Design the holder for the mobile-network router of a driverless forklift, a 300 g box of 120 × 80 × 32 mm with four M4 holes 108 × 68 mm apart, and for its two upright stub aerials, each 108 mm high on an M6 stud 10 mm long. It mounts indoors on a steel plate that slopes at 55° to the floor, by two M6 threads on a level line 135 mm apart; a steel lid nearby ends 297 mm above those threads, and at least half of each aerial must rise above it. The only load is the shaking of the truck over floor joints, and a hundred are built a year.

The masses are small and the shape is three flat faces, so one strip of 3 mm mild steel, laser-cut and folded twice, does everything. It is 185 mm wide and, once folded, short enough to be tumbled.

The foot lies on the slope and takes the two M6 screws. From there a wall rises vertically for 250 mm and carries the router upright on four 4.5 mm holes. The top folds forward into a level shelf 118 mm deep.

The shelf lies 270 mm above the screws. The aerials end 270 + 108 = 378 mm up, so 81 of their 108 mm stand above the lid. Their 6.6 mm holes are 50 mm apart and 88 mm ahead of the wall's back. At 3 mm the shelf leaves 7 mm of stud for a nut.

The model, in CadQuery:

```python
"""Modem bracket, drawn where it sits on the truck.

z counts up from the floor, y forward from the load axle and x to the right from the truck's middle; the two M6 threads lie at x = 225 and 360, y = -343, z = 455.
"""

import math
import cadquery as cq

CLEAR = {3: 3.4, 4: 4.5, 5: 5.5, 6: 6.6, 8: 9, 10: 11, 12: 13.5, 16: 17.5}
KNEE = 250
BEAM_Y = -200
SLOPE = 55
BRACKET_T = 3
MODEM_X, MODEM_FOOT, MODEM_TOP, MODEM, AERIALS = (200, 385), 275, 725, (120, 80, 32), [(255, -270), (305, -270)]
MODEM_SCREWS = [(225, 250), (360, 250)]


def sin(degrees):
    return math.sin(math.radians(degrees))


def cos(degrees):
    return math.cos(math.radians(degrees))


def tan(degrees):
    return math.tan(math.radians(degrees))


def feet(size):
    """The four screw holes in the foot of a bought unit."""
    return [(x * (size[0] / 2 - 6), y * (size[1] / 2 - 6)) for x in (-1, 1) for y in (-1, 1)]


def on_slope(s, height=0.0):
    """(y, z) of a spot s up the front slope and height above it."""
    return BEAM_Y - s * cos(SLOPE) + height * sin(SLOPE), KNEE + s * sin(SLOPE) + height * cos(SLOPE)


SLOPE_PLANE = cq.Plane(origin=(0, BEAM_Y, KNEE), xDir=(-1, 0, 0), normal=(0, sin(SLOPE), cos(SLOPE)))

y, foot_z = on_slope(MODEM_FOOT)
middle_x = sum(MODEM_X) / 2
inner_top = (y + BRACKET_T, MODEM_TOP - BRACKET_T)
inner_foot = (y + BRACKET_T, foot_z + BRACKET_T * tan((90 - SLOPE) / 2))

# The bent sheet, with sharp bends at first
bracket = (
    cq.Workplane("YZ", origin=(MODEM_X[0], 0, 0))
    .polyline([
        (-240, MODEM_TOP),
        (y, MODEM_TOP),
        (y, foot_z),
        on_slope(MODEM_FOOT - 45),
        on_slope(MODEM_FOOT - 45, BRACKET_T),
        inner_foot,
        inner_top,
        (-240, MODEM_TOP - BRACKET_T),
    ])
    .close()
    .extrude(MODEM_X[1] - MODEM_X[0])
)

# Bends: inner radius 3, outer radius one thickness more
for corner, radius in [
    (inner_top, 3),
    (inner_foot, 3),
    ((y, MODEM_TOP), 3 + BRACKET_T),
    ((y, foot_z), 3 + BRACKET_T),
]:
    bracket = bracket.edges(cq.selectors.NearestToPointSelector((middle_x, *corner))).fillet(radius)

# Screw holes in the foot, modem holes in the upright, aerial holes in the top
screw_holes = (
    cq.Workplane(SLOPE_PLANE)
    .pushPoints([(-x, s) for x, s in MODEM_SCREWS])
    .circle(CLEAR[6] / 2)
    .extrude(BRACKET_T)
)
modem_holes = (
    cq.Workplane("XZ", origin=(middle_x, y + BRACKET_T, 640))
    .pushPoints(feet(MODEM))
    .circle(CLEAR[4] / 2)
    .extrude(BRACKET_T)
)
aerial_holes = (
    cq.Workplane("XY", origin=(0, 0, MODEM_TOP))
    .pushPoints(AERIALS)
    .circle(CLEAR[6] / 2)
    .extrude(-BRACKET_T)
)

result = bracket.cut(screw_holes).cut(modem_holes).cut(aerial_holes)
```
